Where an artificial thumb leaves the palm, a soft skin must close the gap. The thumb flexes 65°, driven by a small motor that shouldn't have to fight the skin, and is swung 45° sideways by hand. A hard, thumb-shaped tip fills its outer end. At the root, the palm's shell is 1.2 mm thick and has an egg-shaped opening, 52 mm high.

Round the opening are seven 2.4 mm holes. With x out of the palm, y toward the thumb and z up from the wrist coupling's end, five face the palm at (y, z) = (6.5, 74.5), (−0.8, 87), (−1.8, 103), (5.2, 116) and (24, 130). Two face sideways at (x, z) = (−1.8, 98) and (3.6, 117). The opening runs from z 71 to 123, and from y 4 on the palm round to x 2 on the thumb's side. Its lower corner on that side is cut square: the edge runs level at z 72 from x 14 to the shell's seam at x 7, and there steps up to z 79. A wrist bellows ends at z 67. The user presses a lock pin 2.3 mm through the skin. It must keep crumbs and sweat out and come off by hand. 100 a year.

The skin has to bend easily, stay tight at both ends and come off without tools. Silicone does that and withstands sweat. It is moulded between two outer halves and a core, from which the soft part is stretched off.

- **Folds:** four, up to 2.2 mm deep, between the ball and the hard tip. They are deepest toward the fingers, where the thumb's movement opens and closes them and the wall mostly bends. On the thumb's back they are only about 0.6 mm deep and give 0.3 mm, while closing by 55° from the moulded pose asks for about 6 mm on a length of 48 mm. There the wall stretches by some 12%, which takes about 5 N in soft silicone (1 N/mm² × 0.12 × 1 mm × 45 mm). The wall is 1 mm measured across the thumb, and thins to about 0.6 mm on the folds' steepest flanks.
- **Tip:** the cover is moulded 0.3 mm smaller all round than the hard tip and grips it by its own stretch.
- **Flap:** 0.9 mm thick, it lies on the shell and overlaps the opening on all sides. It starts 0.1 mm above the wrist bellows.
- **Studs:** seven, with 2.4 mm necks as long as the shell is thick and 3.8 mm heads. They button through the holes and pull out again.
- **Lip:** studs alone leave some 50 mm of the flap's lower edge free, from the lowest stud round the thumb's side, and there the closing thumb pulls the flap off the shell and lets crumbs in. So a lip 1 mm thick hooks 2 mm behind the opening's lower edge, on a neck 1.2 mm long like the studs'. It begins 6 mm from the lowest stud and turns up the step at x 7 as far as z 76. On the step it reaches only 1 mm behind the shell, because a screw post stands there. Past the step, the frame stands too close behind the shell for a lip, but from the lip's end the next stud is 24 mm away, about as far as the widest-set studs are from each other.

The thin wall over the ball of the thumb gives way to the finger that presses the lock pin. A nail is recessed by 0.3 mm.

The model, in CadQuery:

```python
"""Thumb cover."""

import math
import cadquery as cq

LEAN = 4
LEAN_Z = 49
HAND = cq.Location((0, 0, LEAN_Z), (1, 0, 0), LEAN) * cq.Location((0, 0, -LEAN_Z))
X, Y, Z = cq.Vector(1, 0, 0), cq.Vector(0, 1, 0), cq.Vector(0, 0, 1)
CORD = 0.8
CABLE_X = 6.5
THUMB_CABLE_Z = 100
SWIVEL_Y = 33
SWIVEL_YAW = 7
ROLLER_D = 4.5
SWIVEL_X = CABLE_X + (ROLLER_D + CORD) / 2
THUMB_PIVOT = (27, -13)
THUMB_ANGLE = 46
SHELL_WALL = 1.2
SILICONE = 0.9
SEAM_X = 7
SHELL_BOTTOM = 60
BELLOWS_TOP = 67
PALM_ROWS = [(58, -29.8, 28.5, -21.8, 20, 0, 2.2, 2.3, 0, 0), (67, -34.2, 31.5, -22.4, 21, 1.5, 2.2, 2.8, 0, 0), (78, -37.5, 35, -22.4, 20.5, 2.5, 2.2, 3.2, 0, 0),
             (92, -41, 38, -22.5, 17.5, 3, 2.1, 4, 0.5, 0), (106, -43.7, 39.5, -22.7, 16.2, 3, 2.1, 4.5, 1, 0), (120, -46.5, 39.8, -23.5, 16.5, 3, 2.1, 5, 1.5, 0),
             (131, -48, 39, -23.5, 16.5, 3, 2.15, 5, 3, 0.6), (142, -47.5, 38.7, -22.8, 15, 3, 2.5, 4.5, 4, 2), (154, -46, 38, -20.5, 13.5, 3, 2.8, 4, 4, 2.5)]
KNUCKLE_PITCH, KNUCKLE_RIDGE_Y = 21.5, 4
THUMB_ROWS = [(6, 127.5, 10, 68.5, 1.5, 35.5), (15, 125, 19, 69, 4, 41.2), (26, 119.5, 31, 71.5, 9, 44.3), (35, 116.7, 41, 77.5, 13.5, 45.2), (43, 116.5, 49, 84.5, 18.5, 45.5),
              (49, 118, 56, 93.5, 22.5, 45.2), (54, 121, 64.5, 105, 25.5, 45.2), (60, 126, 74, 113.8, 28.5, 45.3), (65, 132.3, 80.3, 119.2, 30.5, 45.8),
              (71.5, 137.3, 85.3, 124.7, 32.7, 46.3), (77.5, 140, 88.3, 129.6, 35.7, 46.3), (83, 140.3, 89.2, 134.3, 39.2, 45.5), (85.6, 139.4, 88.4, 136.8, 41.2, 44.3)]
THUMB_FOLDS = (2, 6, 4)
THUMB_FOLD_DEPTH = 2.2
THUMB_WALL = 1
THUMB_TIP_FROM = 63
FLAP = ((19, 23, 98), 29, 39)
THENAR_WINDOW, HEEL_TOP = ((22.5, 27, 97), 23.5, 27), 72  # the shells' opening: centre, radius, half height; the level edge of its square corner
PALM_SWEEP, BACK_SWEEP = ((-17, 68), (-8.9, 72.8), (-5.6, 82)), ((-13, 68), (-7.2, 72.3), (-5, 80))  # the flap's edge sweeps out toward the wrist bellows: in y and z, in x and z
NAIL, NAIL_TURN, NAIL_DEPTH = (4.3, 60.5, 8.5, 11), 35, 0.3  # on the thumb: y, z, width, length
PALM_STUDS, SIDE_STUDS = [(6.5, 74.5), (-0.8, 87), (-1.8, 103), (5.2, 116), (24, 130)], [(-1.8, 98), (3.6, 117)]  # they button the flap into the shells: y and z, x and z
STUD_NECK, STUD_HEAD = 2.4, (3.8, 1.2)
LIP, LIP_TOP, LIP_PAST_SEAM = (2, 1, 1.5), 76, 1  # reach behind the opening's edge, thickness, width of its neck; it ends at this height, and clears a screw post past the seam


def toward(at, along):
    """A place whose z points along."""
    return cq.Plane(at, along.cross(Z), along).location


BRACKET = cq.Location((SWIVEL_X, SWIVEL_Y, THUMB_CABLE_Z), (0, 0, 1), SWIVEL_YAW)
THUMB = BRACKET * cq.Location((THUMB_PIVOT[0], 0, THUMB_PIVOT[1]), (0, 1, 0), THUMB_ANGLE)


def turned(*profile):
    """The solid that a profile of (radius, z) makes about z."""
    return cq.Workplane("XZ").polyline(profile).close().revolve(360, (0, 0), (0, 1))


def between(rows, at, keys=None):
    """The row at a place, on curves that pass through the given rows and never overshoot them."""
    keys = keys or [row[0] for row in rows]
    rates = [[(v - u) / (q - p) for u, v in zip(a, b)] for a, b, p, q in zip(rows, rows[1:], keys, keys[1:])]
    slopes = [rates[0], *([2 * p * q / (p + q) if p * q > 0 else 0 for p, q in zip(a, b)] for a, b in zip(rates, rates[1:])), rates[-1]]
    i = max(0, min(sum(key <= at for key in keys) - 1, len(rows) - 2))
    h = keys[i + 1] - keys[i]
    t = (at - keys[i]) / h
    return [(1 + 2 * t) * (1 - t) ** 2 * a + t * (1 - t) ** 2 * h * p + t * t * (3 - 2 * t) * b + t * t * (t - 1) * h * q
            for a, b, p, q in zip(rows[i], rows[i + 1], slopes[i], slopes[i + 1])]


def steps(first, last, count):
    return [first + (last - first) * i / count for i in range(count + 1)]


def closed_spline(points):
    return cq.Wire.assembleEdges([cq.Edge.makeSpline(points, periodic=True, parameters=list(range(len(points) + 1)))])


def girth(row, grow=0.0, count=32):
    """The outline of palm or wrist at one row, grown outward."""
    z, y0, y1, back, palm, widest, n_back, n_palm, hollow, ridges = row

    def point(turn):
        c, s = math.cos(turn), math.sin(turn)
        n = n_palm if c > 0 else n_back
        r = (abs(c) ** n + abs(s) ** n) ** (-1 / n)
        y = (y0 + y1) / 2 + (y1 - y0) / 2 * r * s
        if c > 0:
            return cq.Vector(widest + (palm - widest - hollow * math.cos(r * s * math.pi / 2) ** 2) * r * c, y, z)
        return cq.Vector(widest + (widest - back - ridges * math.sin((y - KNUCKLE_RIDGE_Y) * math.pi / KNUCKLE_PITCH) ** 2) * r * c, y, z)

    turns = [math.radians(135 + 360 * (i + 0.5) / count) for i in range(count)]
    return closed_spline([point(t) + (point(t + 0.05) - point(t - 0.05)).cross(Z).normalized() * grow for t in turns])


def palm_body(grow=0.0):
    over = 0.3 * grow  # no two skins end in one plane
    return cq.Solid.makeLoft([girth(between(PALM_ROWS, z), grow) for z in steps(PALM_ROWS[0][0] + over, PALM_ROWS[-1][0] - over, 14)])


THUMB_RUN = [sum(math.dist(a, b) / math.sqrt(2) for a, b in zip(THUMB_ROWS[:i], THUMB_ROWS[1:])) for i in range(len(THUMB_ROWS))]


def thumb_ring(at, wall=0.0):
    x0, z0, x1, z1, y0, y1 = between(THUMB_ROWS, at, THUMB_RUN)
    first, last = (THUMB_RUN[i] for i in THUMB_FOLDS[:2])
    dip = THUMB_FOLD_DEPTH * math.sin(math.pi * THUMB_FOLDS[2] * (at - first) / (last - first)) ** 2 if first < at < last else 0
    centre, up = cq.Vector((x0 + x1) / 2, (y0 + y1) / 2, (z0 + z1) / 2), cq.Vector((x0 - x1) / 2, 0, (z0 - z1) / 2)
    turns = [2 * math.pi * i / 12 for i in range(12)]
    shrink = [wall + dip * (0.55 + 0.45 * math.cos(t - 0.7)) for t in turns]
    return closed_spline([centre - Y * (((y1 - y0) / 2 - s) * math.cos(t)) + up.normalized() * ((up.Length - s) * math.sin(t)) for t, s in zip(turns, shrink)])


def thumb_body(wall=0.0, start=-1):
    if not wall:
        return cq.Solid.makeLoft([thumb_ring(at) for at in steps(0, THUMB_RUN[-1], 64)])
    return cq.Solid.makeLoft([thumb_ring(at, wall) for at in steps(-1, THUMB_RUN[-1] - 4.2, 60) if at >= start])


def thenar(centre, radius, half_height):
    """An egg round the ball of the thumb."""
    return (
        cq.Workplane("XZ")
        .moveTo(0, -half_height)
        .ellipseArc(radius, half_height, -90, 90)
        .close()
        .revolve(360, (0, 0), (0, 1))
        .translate(centre)
    )


def stud_places():
    """On the shells' outside, with z pointing in."""
    palm = palm_body()
    skin = next(face for face in palm.Faces() if face.geomType() != "PLANE")
    rays = [(cq.Vector(0, y, z), X) for y, z in PALM_STUDS] + [(cq.Vector(x, 0, z), Y) for x, z in SIDE_STUDS]
    places = []
    for start, along in rays:
        inside = cq.Edge.makeLine(start, start + along * 100).intersect(palm)
        point = max((vertex.Center() for vertex in inside.Vertices()), key=lambda hit: hit.dot(along))
        places.append(toward(point, skin.normalAt(point) * -1))
    return places


def sweep_out(plane, arc, depth):
    """The corner between flap and wrist bellows."""
    return (
        plane.moveTo(*arc[0])
        .threePointArc(arc[1], arc[2])
        .lineTo(arc[2][0], 95)
        .lineTo(8, 95)
        .lineTo(8, SHELL_BOTTOM)
        .lineTo(arc[0][0], SHELL_BOTTOM)
        .close()
        .extrude(depth)
    )


def thumb_outside():
    """The thumb's cone with its nail, and the flap that lies round it on the shells."""
    above_bellows = cq.Workplane(origin=(0, 0, BELLOWS_TOP + 0.1)).box(200, 200, 100, centered=(True, True, False))
    flap = (
        thenar(*FLAP)
        .union(sweep_out(cq.Workplane("YZ").workplane(offset=SEAM_X + 1), PALM_SWEEP, 25))
        .union(sweep_out(cq.Workplane("XZ").workplane(offset=-15), BACK_SWEEP, -30))
        .intersect(cq.Workplane(obj=palm_body(SILICONE)))
        .intersect(above_bellows)
    )
    nail_place = HAND * THUMB * cq.Location((0, NAIL[0], NAIL[1]), (0, 0, 1), NAIL_TURN)
    nail = cq.Workplane("YZ").rect(*NAIL[2:]).extrude(15).edges("|X").fillet(3)
    nail = cq.Workplane(obj=nail.val().moved(nail_place)).cut(cq.Workplane(obj=thumb_body(NAIL_DEPTH, THUMB_TIP_FROM)))
    return flap.union(cq.Workplane(obj=thumb_body())).cut(nail)


def studs():
    neck, (head, height) = STUD_NECK / 2, STUD_HEAD
    stud = turned((0, -0.4), (neck, -0.4), (neck, SHELL_WALL), (head / 2, SHELL_WALL), (head / 2, SHELL_WALL + 0.4), (neck - 0.2, SHELL_WALL + height), (0, SHELL_WALL + height))
    return [cq.Workplane(obj=stud.val().moved(place)) for place in stud_places()]


def opening(grow=0.0):
    """The lower part of the shells' opening, an egg with a square corner at the seam, grown outward."""
    centre, radius, half_height = THENAR_WINDOW
    corner = cq.Workplane(origin=(SEAM_X - grow, centre[1] - 5 - grow, HEEL_TOP - grow)).box(20, 20, 20, centered=False)
    return thenar(centre, radius + grow, half_height + grow).union(corner)


def lip():
    """Hooks behind the opening's lower edge, where no stud holds the flap. Its foot lies within the flap's thickness, and joins the neck to it."""
    reach, thickness, neck = LIP
    lower_part = cq.Workplane(origin=(SEAM_X - LIP_PAST_SEAM, 0, LIP_TOP - 100)).box(100, 100, 100, centered=False)
    # room for the shells' edge
    room = cq.Workplane(obj=palm_body(0.1)).cut(cq.Workplane(obj=palm_body(-SHELL_WALL))).cut(opening())
    return (
        opening(reach)
        .intersect(lower_part)
        .cut(opening(-neck))
        .intersect(cq.Workplane(obj=palm_body(SILICONE - 0.1)))
        .cut(cq.Workplane(obj=palm_body(-SHELL_WALL - thickness)))
        .cut(room)
    )


part = (
    thumb_outside()
    .cut(cq.Workplane(obj=palm_body()))
    .cut(cq.Workplane(obj=thumb_body(THUMB_WALL)))
    .union(lip())
)
for stud in studs():
    part = part.union(stud)

result = part
```
